- Job: lead a flat three-wire cable out through the bottom of a small servo case, take the pull on it and keep spray out.
- Datum: outer face of the case floor, z upward into the case.
- The floor is 1.6 mm thick and has a hole of 5.0 x 3.0 mm with 1.0 mm corners.
- The wires are 1.3 mm across and lie side by side at 1.3 mm pitch along the hole's long side. Inside they spread to 2 mm pitch at the board.
- A circuit board lies above the hole with its underside at z 6.7. It is loose in its pocket and needs something to press it upward.
- Below the case there is 10 mm of room.
- Outdoor use, with grease inside. 30,000 a year.

Sealing, gripping and pressing on the board all need something elastic, so one nitrile rubber moulding does the three jobs. Nitrile also stands the grease. Plain nitrile does not stand the weather, though: ozone cracks it where it is stretched, and each wire stretches its passage by 0.2 mm on 1.1 mm, or 18%. So the moulding is made of an ozone-resistant blend of nitrile and PVC, which still stands the grease.

The neck is 0.2 mm larger than the hole each way. It buttons in between an outer body of 5.5 x 4.0 mm and an inner flange of 7.4 x 6.0 mm. Each wire runs in a 1.1 mm passage, 0.2 mm tight, and a 0.5 mm slot joins the three. The body reaches 5.5 mm below the floor, which gives the cable a long grip and a soft bend.

Two ribs, 1.6 mm thick, rise from the flange to z 7.0. The board squeezes them by 0.3 mm, so they hold it in its pocket. In return the board keeps the relief from being pushed in. The 2.8 mm between the ribs leaves the wires room to spread. The mould closes round a blade that forms the passage and this gap.

The part in CadQuery (millimetres):

```python
"""Strain relief, moulded in an ozone-resistant blend of nitrile and PVC."""

import cadquery as cq

BASE_H = 6.5
EDGE_R = 0.5
LEAD_IN = 0.3  # radius round the outer end of the body
BASE_POCKET = 1.2
FLOOR = 1.6
RELIEF_SIZE = (5.5, 4.0)
RELIEF_OUT = 5.5
RELIEF_HOLE, RELIEF_FLANGE, RELIEF_FLANGE_T = (5.0, 3.0), (7.4, 6.0), 1.2
RELIEF_GRIP, RIBBON_WEB = 0.2, 0.5  # the rubber is this much tight in its hole and on each wire
RELIEF_RIB_T, RELIEF_SQUEEZE = 1.6, 0.3  # two ribs back the relief against the board, and press that into its pocket
BOARD_T = 1.0
WIRE_D = 1.3


def level(z):
    return cq.Workplane("XY", origin=(0, 0, z))


def lead_passage():
    """The section of the ribbon, tight on each of its wires."""
    return (
        cq.Sketch()
        .rect(2 * WIRE_D, RIBBON_WEB)
        .rarray(WIRE_D, 1, 3, 1)
        .circle((WIRE_D - RELIEF_GRIP) / 2)
        .reset()
        .clean()
    )


body = (
    level(0)
    .rect(*RELIEF_SIZE)
    .extrude(-RELIEF_OUT)
    .edges("|Z")
    .fillet(EDGE_R)
    .faces("<Z")
    .edges()
    .fillet(LEAD_IN)
)
neck = (
    level(0)
    .rect(*(size + RELIEF_GRIP for size in RELIEF_HOLE))
    .extrude(FLOOR)
    .edges("|Z")
    .fillet(2 * EDGE_R + RELIEF_GRIP / 2)
)

# the flange, with its two ribs left standing on either side of a channel
rib_h = BASE_H - FLOOR + BASE_POCKET - BOARD_T + RELIEF_SQUEEZE
flange = (
    level(FLOOR)
    .rect(*RELIEF_FLANGE)
    .extrude(rib_h)
    .edges("|Z")
    .fillet(2 * EDGE_R)
)
channel = (
    level(FLOOR + RELIEF_FLANGE_T)
    .rect(RELIEF_FLANGE[0] + 2, RELIEF_FLANGE[1] - 2 * RELIEF_RIB_T)
    .extrude(rib_h)
)

passage = level(0).placeSketch(lead_passage()).extrude(RELIEF_OUT, both=True)

result = body.union(neck).union(flange.cut(channel)).cut(passage)
```
